Left half of a gripper's head, meeting the other half on the plane x = 0; 800 a year. From the rod axis, midway between two arm shafts at z ±24, a cylinder body 50 × 70 mm joins 22 mm behind, its cover's 43.9 mm flange entering 1.5 mm, with M5 screws at x −19, z ±20. A cover plate joins 34 mm ahead with M4 screws at x −18, z ±19. Needle bearings, 16 mm outside and 8 mm long, start at x −14 and each push outward with up to 2.1 kN. Cranks of 8 mm hub radius swing inside x −13. A 13.98 mm roller, x −12.9 to −21, travels from 12.6 mm behind to 20.8 mm ahead; hardened plates 6 mm thick back it near its rear end, against up to 1.9 kN. A 5 mm high flag slides at x −22.1 to −23.

The bearings try to pull this shell apart between its upper and lower seats, while the moving parts hollow out its middle. I mill it from 7075 flat bar, for strength at low mass, and hard anodise it because the roller runs in its groove.

The room for the cranks stops 2.5 mm short of the front, leaving a full-width wall as a tie. With the 1.7 mm skin outside the flag's way, about 150 mm² crosses the middle: 2,100 / 150 = 14 N/mm², plus bending.

The bearing seats are bored to 15.975 mm for a press fit, with 3 mm of metal above them. The roller's groove is 14.1 mm wide; near its rear end, pockets take the hardened plates, which set the finer gap. Threads and dowel holes in the seam face let the other half be screwed on from outside.

CAD program (build123d, mm):

```python
"""Left shell."""

import math
from build123d import *

WIDTH, HEIGHT = 50, 70
LEAD = 0.3  # lead-in at hole mouths and on pilots
BODY_L = 78
TIE_GRID = (38, 40)
TIE_THREAD = ((5, 9.5), (4.2, 11.5))
SHELL_THREAD = ((4, 11), (3.3, 13))
PLATE_THREAD = ((4, 8), (3.3, 10))
DOWEL_HOLE = (3, 6.5)
SHAFT_Y, SHAFT_Z = 100, 24
CRANK_R = 12
SUPPORT_GAP = 14
HEAD_L = 56
HEAD_REAR = BODY_L - SHAFT_Y
HEAD_FRONT = HEAD_REAR + HEAD_L
SEAM = 0.3
ROOM_X, CHANNEL_Z, ROOM_TIP_R, ROOM_HUB_R = 13.5, 14, 6.5, 9.2  # room for the linkage
ROOM_FRONT = HEAD_FRONT - 2.5  # a wall across the whole front ties each shell's upper and lower half together
POCKET_Y, POCKET_Z, POCKET_R = (19, ROOM_FRONT), 24.5, 5  # lightening ahead of the cranks
TRACK_W, TRACK_X, TRACK_R = 14.1, 21.2, 5  # roller groove, 14.06 once anodised
FLAG_WAY_W, FLAG_WAY_X, FLAG_WAY_FRONT, FLAG_WAY_R = 7, 23.3, ROOM_FRONT - 0.3, 3.3  # in the left shell only
WASHER_D = 18
WASHER_T = 1
WASHER_X = 13
NEEDLE_W = 8
NEEDLE_SEAT = 15.975
SHAFT_SEAL_D, SHAFT_SEAL_W, SHAFT_HOLE = 14.5, 2, 12.5
SUPPORT_Y, SUPPORT_L, SUPPORT_T, SUPPORT_R = -11, 16, 6, 2.8  # hardened plates at dead centre
SUPPORT_SCREW = (3, 3.3)  # ahead of the plate's middle, and behind its ground face
SUPPORT_SCREWS = [(SUPPORT_Y + SUPPORT_SCREW[0], s * (SUPPORT_GAP / 2 + SUPPORT_SCREW[1])) for s in (1, -1)]
M3_CLEAR = 3.4
M3_SINK = 6.8
SHELL_SCREWS = [(y, s * z) for y, z in ((14.5, 20), (28.5, 29.5)) for s in (1, -1)]
SHELL_DOWELS = [(-18.5, s * 31.5) for s in (1, -1)]
PLATE_GRID = (36, 38)
FLANGE_D, FLANGE_T = 44, 1.5


def grid(across, along, centre=(0, 0)):
    """The four corners of a rectangle of holes."""
    return [(centre[0] + i * across / 2, centre[1] + j * along / 2) for i, j in ((-1, -1), (1, -1), (1, 1), (-1, 1))]


def turned(*outline):
    """A solid of revolution about z through (radius, z) corners."""
    with BuildPart() as part:
        with BuildSketch(Plane.XZ):
            Polygon(*outline, align=None)
        revolve(axis=Axis.Z)
    return part.part


def hole(*steps, lead=LEAD, point=0):
    """The room of a stepped hole with a chamfered mouth at z = 0, reaching down -z; point: the depth of a drill's cone."""
    mouth = steps[0][0] / 2
    outline, top = [(0, 0), (mouth + lead, 0)], lead
    for d, depth in steps:
        outline += [(d / 2, -top), (d / 2, -depth)]
        top = depth
    outline = list(dict.fromkeys(outline))
    return turned(*outline, (0, -top - point))


def bore(tool, outward, *mouths):
    """Cuts the room of a hole at each mouth, in a face that looks the outward way."""
    with Locations(*[Plane(origin=mouth, z_dir=outward).location for mouth in mouths]):
        add(tool, mode=Mode.SUBTRACT)


def lever_outline(centre_a, radius_a, centre_b, radius_b):
    """Two round ends joined by their tangents."""
    a, b = Vector(centre_a), Vector(centre_b)
    along = (b - a).normalized()
    lean = math.degrees(math.acos((radius_a - radius_b) / (b - a).length))
    left, right = along.rotate(Axis.Z, lean), along.rotate(Axis.Z, -lean)
    with BuildSketch() as outline:
        with BuildLine():
            ThreePointArc(a + left * radius_a, a - along * radius_a, a + right * radius_a)
            Line(a + right * radius_a, b + right * radius_b)
            ThreePointArc(b + right * radius_b, b + along * radius_b, b + left * radius_b)
            Line(b + left * radius_b, a + left * radius_a)
        make_face()
    return outline.sketch


def linkage_room():
    """Section (y, z) of the room in a shell: a channel for the crosshead and a bay for each crank."""
    with BuildSketch() as room:
        with Locations((HEAD_REAR, 0)):
            Rectangle(ROOM_FRONT - HEAD_REAR, 2 * CHANNEL_Z, align=(Align.MIN, Align.CENTER))
        with Locations((-CRANK_R - ROOM_TIP_R, 0)):
            Rectangle(CRANK_R + ROOM_TIP_R + ROOM_HUB_R, 2 * SHAFT_Z, align=(Align.MIN, Align.CENTER))
        for z in (SHAFT_Z, -SHAFT_Z):
            add(lever_outline((0, z), ROOM_HUB_R, (-CRANK_R, z), ROOM_TIP_R))
        with Locations((sum(POCKET_Y) / 2, 0)):
            RectangleRounded(POCKET_Y[1] - POCKET_Y[0], 2 * POCKET_Z, POCKET_R)
    return room.sketch


def blind_way(width, front, radius):
    """Section (y, z) of a groove that comes in from behind the shell and ends with round corners."""
    with BuildSketch() as way:
        with Locations((front, 0)):
            Rectangle(HEAD_L + 10, width, align=(Align.MAX, Align.CENTER))
        fillet(way.vertices().group_by(Axis.X)[-1], radius)
    return way.sketch


def head_shell(side):
    """The half of the head on that side of the seam: 1 right, -1 left."""
    outward, inward, flank = (side, 0, 0), (-side, 0, 0), side * WIDTH / 2
    with BuildPart() as shell:
        with BuildSketch(Plane.YZ):
            with Locations((HEAD_REAR, 0)):
                Rectangle(HEAD_L, HEIGHT, align=(Align.MIN, Align.CENTER))
        extrude(amount=flank)
        chamfer(shell.edges().filter_by(Axis.Y).filter_by_position(Axis.X, -1, 1), SEAM)
        with BuildSketch(Plane.YZ):
            add(linkage_room())
        extrude(amount=side * ROOM_X, mode=Mode.SUBTRACT)
        # Roller groove, with the pockets of the support plates
        with BuildSketch(Plane.YZ):
            add(blind_way(TRACK_W, ROOM_FRONT, TRACK_R))
            with Locations((SUPPORT_Y, 0)):
                RectangleRounded(SUPPORT_L, SUPPORT_GAP + 2 * SUPPORT_T, SUPPORT_R)
        extrude(amount=side * TRACK_X, mode=Mode.SUBTRACT)
        bore(hole((M3_CLEAR, WIDTH / 2 - TRACK_X), lead=(M3_SINK - M3_CLEAR) / 2), outward, *[(flank, y, z) for y, z in SUPPORT_SCREWS])
        # Seats of thrust washer, needle bearing and seal, from the inside out
        seat = WASHER_X + WASHER_T
        bore(hole((WASHER_D + 0.2, seat - ROOM_X), lead=0), inward, *[(side * ROOM_X, 0, z) for z in (SHAFT_Z, -SHAFT_Z)])
        bore(hole((NEEDLE_SEAT, NEEDLE_W), (SHAFT_SEAL_D, NEEDLE_W + SHAFT_SEAL_W), (SHAFT_HOLE, WIDTH / 2 - seat)),
             inward, *[(side * seat, 0, z) for z in (SHAFT_Z, -SHAFT_Z)])
        # Rear face: pilot for the cover's flange and threads for the tie screws; front face: threads for the plate
        bore(hole((FLANGE_D, FLANGE_T)), (0, -1, 0), (0, HEAD_REAR, 0))
        bore(hole(*TIE_THREAD), (0, -1, 0), *[(x, HEAD_REAR, z) for x, z in grid(*TIE_GRID) if x * side > 0])
        bore(hole(*PLATE_THREAD), (0, 1, 0), *[(x, HEAD_FRONT, z) for x, z in grid(*PLATE_GRID) if x * side > 0])
    return shell.part


with BuildPart() as shell:
    add(head_shell(-1))
    with BuildSketch(Plane.YZ):
        add(blind_way(FLAG_WAY_W, FLAG_WAY_FRONT, FLAG_WAY_R))
    extrude(amount=-FLAG_WAY_X, mode=Mode.SUBTRACT)
    bore(hole(*SHELL_THREAD), (1, 0, 0), *[(0, y, z) for y, z in SHELL_SCREWS])
    bore(hole(DOWEL_HOLE), (1, 0, 0), *[(0, y, z) for y, z in SHELL_DOWELS])

result = shell.part
```
